- Bottom plate of a 5-inch quadcopter frame. It clamps four arms from below and carries the nose.
- Datum: centre of the four motors; x across, y aft.
- Arms 5.5 mm thick lie on top, 36° from the x axis. Each has an M3 clamp bolt at (±22.1, ±20.2), under a 9.4 mm washer, and an M3 board screw at (±15.25, ±15.25). These holes locate the arms.
- M2 board screws pass at (±10, ±10).
- M3 screws from below hold two standoffs at (±12, -30.5) and two camera brackets at (±13.5, -76) and (±13.5, -63). The M3 × 8 screws at y = -63 need 5.5 mm of thread beyond the plate; those at y = -76 also hold a bumper.
- A 5 mm jig pin stands at the centre during building.
- Each arm brings a bending moment of 1.5 N m. M3 screws are tightened to 0.8 N m, but the two that also hold the bumper only to 0.15 N m.
- It must be light and must not short a bare wire. Used on wet grass.
- 1,000 a year.

The plate is flat, must insulate and must be light, so it is routed from phenolic laminate. The rear bracket screws fix the thickness: 8 mm less 5.5 mm of thread leaves 2.5 mm.

The outline follows the work. A nose about 34 mm wide carries the brackets, and four rounded lobes reach out under the clamp bolts. Each lobe leaves more than 4.7 mm from bolt centre to edge, so the washer bears fully.

The eight holes that locate the arms are 3.1 mm; those for the standoffs and brackets are 3.2 mm, which leaves play for lining up. No hole is countersunk, because that would thin the plate under the head.

Two kite-shaped windows and two slots remove material between the screw lines. Their corners are 1.3 mm or more, so a 2.4 mm cutter can follow them. The outer top edge has a 0.25 mm chamfer.

The part in CadQuery (millimetres):

```python
"""Lower plate."""

import math
import cadquery as cq

PLATE_T = 2.5
EDGE_BREAK = 0.25
M3_HOLE = 3.2
M2_HOLE = 2.2
M3_CLOSE = 3.1  # the holes that locate an arm
STACK = 30.5
SMALL_STACK = 20
ARM_ANGLE = 36
ARM_COS, ARM_SIN = math.cos(math.radians(ARM_ANGLE)), math.sin(math.radians(ARM_ANGLE))
STACK_TO_BOLT = 8.5
BOLT = (STACK / 2 + STACK_TO_BOLT * ARM_COS, STACK / 2 + STACK_TO_BOLT * ARM_SIN)
QUARTERS = [(1, -1), (-1, -1), (1, 1), (-1, 1)]
FRONT_POST = (12, -30.5)
KEY_HOLE = 5  # for the building jig's pin
LOWER_OUTLINE = [(0, -83.2, 20), (17.2, -81, 4.5), (17.2, -59.5, 4), (15.9, -56, 4), (15.7, -41.5, 28), (24, -28.5, 10), (31, -22.5, 6), (21, -11.5, 10),
                 (14.6, -7, 3), (31.5, 22, 6), (20, 29, 6), (9, 17, 12), (0, 16.5, 20)]
LOWER_KITES = [[(0, -72, 2.5), (5.8, -66.3, 2), (0, -48, 1.3)], [(0, -29, 2.5), (7.5, -20.5, 1.5), (0, -16, 6)]]
LOWER_SLOT = [(10, -60.5, 1.3), (10, -33.8, 2.5), (4.3, -37, 2.5), (4.3, -49, 5)]
CAMERA_Y = -64.5
CAMERA_BAY = 22
RAIL_T = 5
BRACKET_X = (CAMERA_BAY + RAIL_T) / 2
BRACKET_FOOT_SCREW, BRACKET_HEEL_SCREW = -11.5, 1.5  # the first also holds the bumper; the second bears on the bare plate


def rounded(corners):
    """A closed outline inside corners (x, y, radius)."""
    points = [cq.Vector(x, y) for x, y, _ in corners]
    outline = cq.Workplane("XY")
    for i, (corner, (_, _, radius)) in enumerate(zip(points, corners)):
        back = (points[i - 1] - corner).normalized()
        ahead = (points[(i + 1) % len(points)] - corner).normalized()
        half_angle = back.getAngle(ahead) / 2
        setback = radius / math.tan(half_angle)
        start, end = corner + back * setback, corner + ahead * setback
        middle = corner + (back + ahead).normalized() * (radius / math.sin(half_angle) - radius)
        outline = outline.lineTo(start.x, start.y) if i else outline.moveTo(start.x, start.y)
        outline = outline.threePointArc((middle.x, middle.y), (end.x, end.y))
    return outline.close()


def across(half):
    """Completes a half outline about the Y axis."""
    return half + [(-x, y, r) for x, y, r in reversed(half) if x]


def both_sides(corners):
    return [corners, [(-x, y, r) for x, y, r in corners]]


def pairs(*points):
    return [(side * x, y) for x, y in points for side in (1, -1)]


def square(pitch, y=0):
    return [(sx * pitch / 2, y + sy * pitch / 2) for sx, sy in QUARTERS]


BOLTS = [(sx * BOLT[0], sy * BOLT[1]) for sx, sy in QUARTERS]
BRACKET_FEET = pairs((BRACKET_X, CAMERA_Y + BRACKET_FOOT_SCREW))
BRACKET_HEELS = pairs((BRACKET_X, CAMERA_Y + BRACKET_HEEL_SCREW))

plate = rounded(across(LOWER_OUTLINE)).extrude(PLATE_T).faces(">Z").edges().chamfer(EDGE_BREAK)
for window in [*map(across, LOWER_KITES), *both_sides(LOWER_SLOT)]:
    plate = plate.cut(rounded(window).extrude(PLATE_T))

result = (
    plate.copyWorkplane(cq.Workplane("XY", origin=(0, 0, PLATE_T)))
    .pushPoints(BOLTS + square(STACK))
    .hole(M3_CLOSE)
    .pushPoints(pairs(FRONT_POST) + BRACKET_FEET + BRACKET_HEELS)
    .hole(M3_HOLE)
    .pushPoints(square(SMALL_STACK))
    .hole(M2_HOLE)
    .pushPoints([(0, 0)])
    .hole(KEY_HOLE)
)
```
